Design the gear that turns a robot head's hollow spindle.

Datum: spindle axis at desk level, head facing ahead; y back, z up. The driving gear's axis is at y = 40: module 2, 20 teeth, 20°, from z = 21.5 to 32.5. The ratio is 1:1.

The gear hangs under a hub face at z = 38, 32 mm across, with M3 threads at (±4, ±12.5). A 4 mm dowel at (12, 0) stands 4 mm down from it, and the spindle's end, 12 mm across with an 8 mm bore, 2.5 mm. The fixed post above, underside z = 49, has a groove 6 mm deep, radius 16.5 to 23, that spans 190° about the front. The gear must stop itself there at ±65°.

A 6 mm cable comes in level at z = 11.6, from 315° (counted from +x toward +y), and bends up into the spindle with an 18 mm radius. The gear must come off for service with the cable in place, and must never chafe it.

The servo gives 2.9 N·m at a start and 1 N·m for longer. 60 a year.

Equal gears on 40 mm centres fix the teeth: module 2, 20 of them, 11 mm wide. At 2.9 N·m the tooth force is 2.9 / 0.020 = 145 N, about 21 MPa at the root by the Lewis formula. PETG printed flat bears that, because each tooth lies within its layers. Backlash is 0.3 mm, for printed flanks, and both ends are chamfered to slide into mesh.

A 60° sector, radius 17.5 to 22, rises 5 mm into the post's groove. With 190° of groove it stops at ±65°.

The cable shapes the rest. The bore is 7 mm at the top, narrower than the spindle's 8 mm, and flares to 14 mm below, where the cable is still bending. The four screw heads lie in counterbores 3.6 mm deep, so the underside is flat. A radial slot of 6.5 mm lets the gear come off sideways over the cable. It cuts away one tooth, at 198°, which never reaches the driving gear.

A slot for the dowel and a shallow seat for the spindle's end locate the gear.

The part in CadQuery (millimetres):

```python
"""Spindle gear."""

import math
import cadquery as cq

SIDES = (1, -1)
FAR = 300
SLIDE = 0.2  # play at each side of a printed fit
CLEAR = {3: 3.4}  # holes for screws, ISO 273
LEAD_IN = 0.5
EDGE = 0.3
SERVO = dict(face=16.5)
GEAR_MODULE, GEAR_TEETH, GEAR_WIDE, GEAR_BACKLASH, GEAR_CHAMFER = 2, 20, 11, 0.3, 1
GEAR_CENTRES = GEAR_MODULE * GEAR_TEETH
POST_Z = 49
GEAR_TOP = POST_Z - SERVO["face"]
GEAR_Z = GEAR_TOP - GEAR_WIDE
STOP_R = (17.5, 22)
STOP_ARC = 60
STOP_DEEP = 5
GEAR_SLOT = 6.5
GEAR_SLOT_ANGLE = 198
GEAR_MARK = (1.6, 16.5)
GEAR_COUNTERBORE = (6, 3.6)  # no screw's head stands out over the cable
SPINDLE_D = 12
SPINDLE_PILOT = 2.5
HUB_D = 32
HUB_HIGH = 10
NOSE = 1
HUB_SCREWS, HUB_DOWEL, DOWEL = [(x, y) for x in (-4, 4) for y in (-12.5, 12.5)], 12, (4, 14)
HUB_Z = POST_Z - NOSE - HUB_HIGH  # the face that takes the gear
LIP_D = 7  # the gear stands in over the spindle's bore, and keeps the cable off its edge


def sin(degrees):
    return math.sin(math.radians(degrees))


def cos(degrees):
    return math.cos(math.radians(degrees))


def rounds(centres, d, start, end):
    """Round bosses or holes along z."""
    return cq.Workplane("XY", origin=(0, 0, start)).pushPoints(centres).circle(d / 2).extrude(end - start)


def turned(profile, z=0, arc=360):
    """Revolves a half section (r, z) about z."""
    return cq.Workplane("XZ", origin=(0, 0, z)).polyline(profile).close().revolve(arc, (0, 0, 0), (0, 1, 0))


def stop_sector(radii, arc, start, end):
    """A piece of a ring about the spindle's axis, with its middle in front."""
    profile = [(radii[0], start), (radii[1], start), (radii[1], end), (radii[0], end)]
    return turned(profile, arc=arc).rotate((0, 0, 0), (0, 0, 1), -90 - arc / 2)


def gear_teeth():
    """Involute spur teeth, 20 degrees; a tooth points along +x."""
    pitch = GEAR_MODULE * GEAR_TEETH / 2
    base, root, tip = pitch * cos(20), pitch - 1.25 * GEAR_MODULE, pitch + GEAR_MODULE
    involute = lambda r: math.degrees(math.sqrt(r * r / base**2 - 1) - math.acos(base / r))
    half = lambda r: 90 / GEAR_TEETH - math.degrees(GEAR_BACKLASH / 4 / pitch) + involute(pitch) - involute(max(r, base))
    polar = lambda r, a: (r * cos(a), r * sin(a))
    radii = [base + (tip - base) * k / 4 for k in range(5)]
    teeth = cq.Workplane("XY", origin=(0, 0, GEAR_Z)).moveTo(*polar(root, -half(root) - 1))
    for k in range(GEAR_TEETH):
        a = 360 * k / GEAR_TEETH
        teeth = (
            teeth.lineTo(*polar(base, a - half(base)))
            .spline([polar(r, a - half(r)) for r in radii[1:]], includeCurrent=True)
            .threePointArc(polar(tip, a), polar(tip, a + half(tip)))
            .spline([polar(r, a + half(r)) for r in radii[-2::-1]], includeCurrent=True)
            .lineTo(*polar(root, a + half(root) + 1))
            .threePointArc(polar(root, a + 180 / GEAR_TEETH), polar(root, a + 360 / GEAR_TEETH - half(root) - 1))
        )
    return teeth.close()


def gear_blank():
    """The teeth, chamfered at both ends so that they slide into mesh."""
    tip, c = GEAR_MODULE * (GEAR_TEETH / 2 + 1), GEAR_CHAMFER
    blank = gear_teeth().extrude(GEAR_WIDE)
    for z, way in zip((GEAR_Z, GEAR_TOP), SIDES):
        blank = blank.cut(turned([(tip - c, z), (tip + c, z), (tip + c, z + 2 * c * way)]))
    return blank


def hub_seat(z, thick, mouth):
    """What a clamp hub asks of the print on it: the spindle's pilot, a slot for the dowel, four holes, and a flared lip for the cable."""
    floor = SPINDLE_PILOT + EDGE
    r = (SPINDLE_D + SLIDE) / 2
    pilot = turned([(0, -floor), (r, -floor), (r, -LEAD_IN), (r + 2 * LEAD_IN, LEAD_IN), (0, LEAD_IN)], z)
    lip = (
        cq.Workplane("XZ", origin=(0, 0, z))
        .moveTo(0, -thick)
        .lineTo(0, 0)
        .lineTo(LIP_D / 2, 0)
        .lineTo(LIP_D / 2, -floor - 1)
        .tangentArcPoint((mouth / 2, -thick), relative=False)
        .close()
        .revolve(360, (0, 0, 0), (0, 1, 0))
    )
    dowel = (
        cq.Workplane("XY", origin=(HUB_DOWEL, 0, z))
        .slot2D(DOWEL[0] + 1, DOWEL[0] + SLIDE)
        .extrude(HUB_HIGH - DOWEL[1] - 1)
    )
    return pilot.union(lip).union(dowel).union(rounds(HUB_SCREWS, CLEAR[3], z - thick, z))


def timing_mark(angle):
    """With the head facing ahead, the two gears' marks face each other."""
    d, r = GEAR_MARK
    return rounds([(r * cos(angle), r * sin(angle))], d, GEAR_Z, GEAR_Z + 0.6)


# through a tooth that never meshes: the gear comes off sideways over the cable
cable_slot = (
    cq.Workplane("XY", origin=(0, 0, GEAR_Z))
    .box(GEAR_CENTRES, GEAR_SLOT, FAR, centered=(False, True, False))
    .rotate((0, 0, 0), (0, 0, 1), GEAR_SLOT_ANGLE)
)

gear = (
    gear_blank()
    .union(rounds([(0, 0)], HUB_D, GEAR_TOP, HUB_Z))
    .union(stop_sector((0, STOP_R[1]), STOP_ARC, GEAR_TOP - GEAR_CHAMFER, HUB_Z))
    .union(stop_sector(STOP_R, STOP_ARC, HUB_Z, POST_Z + STOP_DEEP))  # it meets the ends of the groove in the post
    .cut(hub_seat(HUB_Z, HUB_Z - GEAR_Z, 14))
    .cut(rounds(HUB_SCREWS, GEAR_COUNTERBORE[0], GEAR_Z, GEAR_Z + GEAR_COUNTERBORE[1]))
    .cut(cable_slot)
    .cut(timing_mark(90))
)

result = gear
```
